- Lower half of an empty case that fills a servo's place in a robot arm until a servo is fitted there.
- Datum: the seam between the halves, z = 0, at the pivot axis, x to the rear.
- Upper half: two sockets, 1.5 mm wide and 3 mm deep, at x = −5 and 15.5 on the centre line.
- Frames bear at z = −12. M2 × 20 screws pass through at x = 0 and 20, y = ±10, and thread into the upper half.
- An arm with a 6.0 mm bore sits round the axis from z = −13.2 to −15.6. A 2.6 × 4 screw holds it, with the underside of its head at z = −15.8.
- Room: x from −9.5 to 23, y = ±13.
- Load: 0.66 N m of bending in the arm, which puts 23 N sideways on the pivot.
- Every gram here loads the shoulder.
- 4,000 a year.

The outside faces are set by the frames, so the freedom lies in how little material connects them. I mould a hollow shell in PA6-GF30 with 1.3 mm walls, drawn in at the sides between four screw posts of 4.6 mm diameter. The floor is 1.8 mm thick. Shallow fields take it down to 1.1 mm and leave a cross of ribs between the posts.

The pivot is 5.8 mm in diameter and ends at z = −15.8, so the screw head lands on it and leaves the arm 0.2 mm of end play. At 23 N over some 2 mm of bore the pressure is 2 MPa.

Two pegs, 1.4 mm thick and 2 mm long, stand on posts inside and align the halves before the screws go in. The mould parts at the seam. The screw holes are cored from both ends, which keeps the core pins short.

The part in build123d (millimetres):

```python
"""Dummy lower."""

import math
from build123d import *

DRAFT = 0.6
PIN_DRAFT = 0.55
M2_CLEAR = 2.1
EDGE_PILOT = 2.1
GRID = 10  # half the 20 x 20 screw square that all frame parts share
NOSE, REAR, HALF_W, NOSE_CUT = -9.5, 23, 13, 6.5
SEAT = 12
PAD = 13
PAD_R = 7
FRONT_HOLES = [(0, GRID), (0, -GRID)]
REAR_HOLES = [(2 * GRID, GRID), (2 * GRID, -GRID)]
CASE_HOLES = FRONT_HOLES + REAR_HOLES
SHAFT_D = 5.8
PIVOT_END = 15.8
DUMMY_POST, DUMMY_SIDE, DUMMY_REAR = 2.3, 9.6, 19.6
DUMMY_WALL, DUMMY_PEGS = 1.3, [(-5, 0), (15.5, 0)]
CUT = Mode.SUBTRACT


def layer(sketch, z0, z1, draft=0, mode=Mode.ADD):
    """Extrudes a sketch from z0 to z1, narrowing toward z1 by the draft."""
    faces = [Pos(0, 0, z0) * f for f in sketch.faces()]
    extrude([f if f.normal_at().Z * (z1 - z0) > 0 else -f for f in faces], amount=abs(z1 - z0), taper=draft, mode=mode)


def rounds(points, d, z0, z1, draft=0, mode=Mode.ADD):
    """Round bosses or holes from z0 to z1."""
    with Locations(*[Pos(*tuple(p)[:2], (z0 + z1) / 2) * Rot(180 * (z1 < z0), 0, 0) for p in points]):
        if draft:
            Cone(d / 2, d / 2 - abs(z1 - z0) * math.tan(math.radians(draft)), abs(z1 - z0), mode=mode)
        else:
            Cylinder(d / 2, abs(z1 - z0), mode=mode)


def holes(points, d, z0, z1):
    rounds(points, d, z0, z1, mode=CUT)


def deep_holes(points, d, mouth, end):
    """Cored holes with draft; d is their size half way down."""
    rounds(points, d + abs(end - mouth) * math.tan(math.radians(PIN_DRAFT)), mouth, end, PIN_DRAFT, CUT)


def meeting_holes(points, d, near, far):
    """Long through holes, cored from both ends; the pin from the near end is a little thicker, so that the two shut on a flat."""
    deep_holes(points, d + 0.06, near, (near + far) / 2)
    deep_holes(points, d - 0.02, far, (near + far) / 2)


def outline(points, radius=0):
    with BuildSketch() as s:
        turning = sum(a[0] * b[1] - a[1] * b[0] for a, b in zip(points, points[1:] + points[:1]))
        Polygon(*(points if turning > 0 else points[::-1]), align=None)
        if radius:
            fillet(s.vertices(), radius)
    return s.sketch


def both_sides(half):
    """A list of corners above the x axis, closed by its mirror image."""
    return half + [(x, -y) for x, y in reversed(half)]


def dummy_outline():
    with BuildSketch() as s:
        add(outline(both_sides([(NOSE, HALF_W - NOSE_CUT), (-1.5, GRID + 1), (2, DUMMY_SIDE), (DUMMY_REAR, DUMMY_SIDE)])))
        with Locations(*CASE_HOLES):
            Circle(DUMMY_POST)
        fillet(s.vertices().filter_by_position(Axis.X, 1, 2 * REAR), 1.5)
    return s.sketch


def dummy_half(side):
    w = DUMMY_WALL
    room = outline(both_sides([(NOSE + w, HALF_W - NOSE_CUT - 0.8), (-4, DUMMY_SIDE - 2.2), (3, DUMMY_SIDE - 2.2), (4, DUMMY_SIDE - w),
                               (16, DUMMY_SIDE - w), (DUMMY_REAR - w, DUMMY_SIDE - 3.6)]), 1)
    with BuildPart() as p:
        layer(dummy_outline(), 0, side * SEAT, DRAFT)
        rounds([(0, 0)], 2 * PAD_R, side * SEAT, side * PAD)
        layer(room, 0, side * (SEAT - 1.8), DRAFT, CUT)
        for s in (1, -1):  # shallow fields leave a cross of ribs on the face
            layer(outline([(6, s * 12), (11, s * 3.4), (16, s * 12)], 1), side * SEAT, side * (SEAT - 0.7), mode=CUT)
        layer(outline([(REAR, -7), (14.5, 0), (REAR, 7)], 1), side * SEAT, side * (SEAT - 0.7), mode=CUT)
        rounds(DUMMY_PEGS, 3.4, side * (SEAT - 1.8), 0, DRAFT)
        holes([(10.5, 0)], 3.6, -PAD, PAD)
    return p.part


half = dummy_half(-1)
with BuildPart() as p:
    add(half)
    rounds([(0, 0)], SHAFT_D, -PAD, -PIVOT_END)
    chamfer(p.edges().group_by(Axis.Z)[0], 0.3)
    rounds(DUMMY_PEGS, 1.4, 0, 2)
    deep_holes([(0, 0)], EDGE_PILOT, -PIVOT_END, 1.8 - SEAT)
    meeting_holes(CASE_HOLES, M2_CLEAR + 0.05, 0, -SEAT)

result = p.part
```
